This upright forms either the left or the right of a wall cabinet 640 mm high and 200 mm deep, and 100,000 are needed a year; 1 mm edging will cover its front, top and bottom edges. Measured from the cabinet's front and from mid-height, it takes at ±310 mm the 5 x 11 mm threads of joint bolts (37 and 163 mm back) and 8 mm dowels standing out 11 mm (69 and 141 mm back); a 3 mm back panel, its front face at 191 mm, that reaches 5.5 mm into it; hinge plates at ±240 mm with screws 20 and 52 mm back; and screws to the next cabinet through 5 mm holes at ±256 mm, 37 mm back. Shelf pins entering 9 mm, a push opener and a wall angle use 5 mm holes at a 32 mm pitch, 37 and 163 mm back and up to ±288 mm, and the angle passes on 330 N downwards and 270 N away from the wall.

Every fitting on this upright mates from the inner face, so I machine it from that face only: sawn MDF, routed and drilled, then painted. The blank is 638 x 199 x 18 mm, which leaves 1 mm for edging at the front and both ends.

The hole pattern is symmetrical about mid-height, so the same piece turned end for end serves the other hand. Two rows of nineteen 5 mm holes take pins, opener and wall angle. They are 12 mm deep and leave 6 mm of board, so the outer face stays whole. Only the two linking holes go through.

Bolt pilots are 3.5 mm for the 5 mm thread. Pilots and dowel holes are 12 mm deep, 1 mm more than what enters them. The groove is 3.5 mm wide and 6 mm deep, which gives the back 0.5 mm of play in thickness and at its edge. Behind the groove 5.5 mm of board remains.

The part in CadQuery (millimetres):

```python
"""Side, lying with its inner face up on z = 0; x runs along its height from mid-height, y from the cabinet's front to the wall."""

import cadquery as cq

DEPTH = 200
HEIGHT = 640
BOARD = 18
BAND = 1
INNER_H = HEIGHT - 2 * BOARD
SIDE_L = HEIGHT - 2 * BAND
PITCH, ROW_EDGE, ROW_COUNT = 32, 37, 19  # System 32 hole rows
ROW_D, ROW_DEPTH = 5, 12
ROWS_Y = (ROW_EDGE, DEPTH - ROW_EDGE)
ROW_END = PITCH * (ROW_COUNT - 1) / 2
LINK_X = ROW_END - PITCH  # these holes of the front row go through, for screws that link cabinets
GROOVE_Y, GROOVE_W, GROOVE_DEPTH = 191, 3.5, 6
JOINT_Z = 8  # bolts and dowels lie this far beyond the inner faces of the top and bottom boards
JOINT_X = INNER_H / 2 + JOINT_Z
BOLT_PILOT = 3.5
DOWEL_D = 8
DOWEL_IN = 11
DOWEL_ROOM = 1
DOWELS_Y = (69, 141)  # unequal from the edges, so that top and bottom don't go on back to front
HINGE_Z = LINK_X - PITCH / 2
PLATE_HOLES = (20, 20 + PITCH)  # in-line plate, standard 20 / 32 holes: it leaves the linking holes free
HANG = (True, False, False)


def grooved_board(length):
    groove = (
        cq.Workplane("XY")
        .box(length, GROOVE_W, GROOVE_DEPTH, centered=HANG)
        .translate((0, GROOVE_Y, -GROOVE_DEPTH))
    )
    return (
        cq.Workplane("XY")
        .box(length, DEPTH - BAND, BOARD, centered=HANG)
        .translate((0, BAND, -BOARD))
        .cut(groove)
    )


def row_holes():
    return [(i * PITCH - ROW_END, y) for y in ROWS_Y for i in range(ROW_COUNT)]


def plate_holes():
    return [(x, y) for x in (-HINGE_Z, HINGE_Z) for y in PLATE_HOLES]


result = (
    grooved_board(SIDE_L)
    .pushPoints(row_holes())
    .hole(ROW_D, ROW_DEPTH)
    .pushPoints(plate_holes())
    .hole(ROW_D, ROW_DEPTH)
    .pushPoints([(-LINK_X, ROW_EDGE), (LINK_X, ROW_EDGE)])
    .hole(ROW_D)
    .pushPoints([(x, y) for x in (-JOINT_X, JOINT_X) for y in ROWS_Y])
    .hole(BOLT_PILOT, ROW_DEPTH)
    .pushPoints([(x, y) for x in (-JOINT_X, JOINT_X) for y in DOWELS_Y])
    .hole(DOWEL_D, DOWEL_IN + DOWEL_ROOM)
)
```
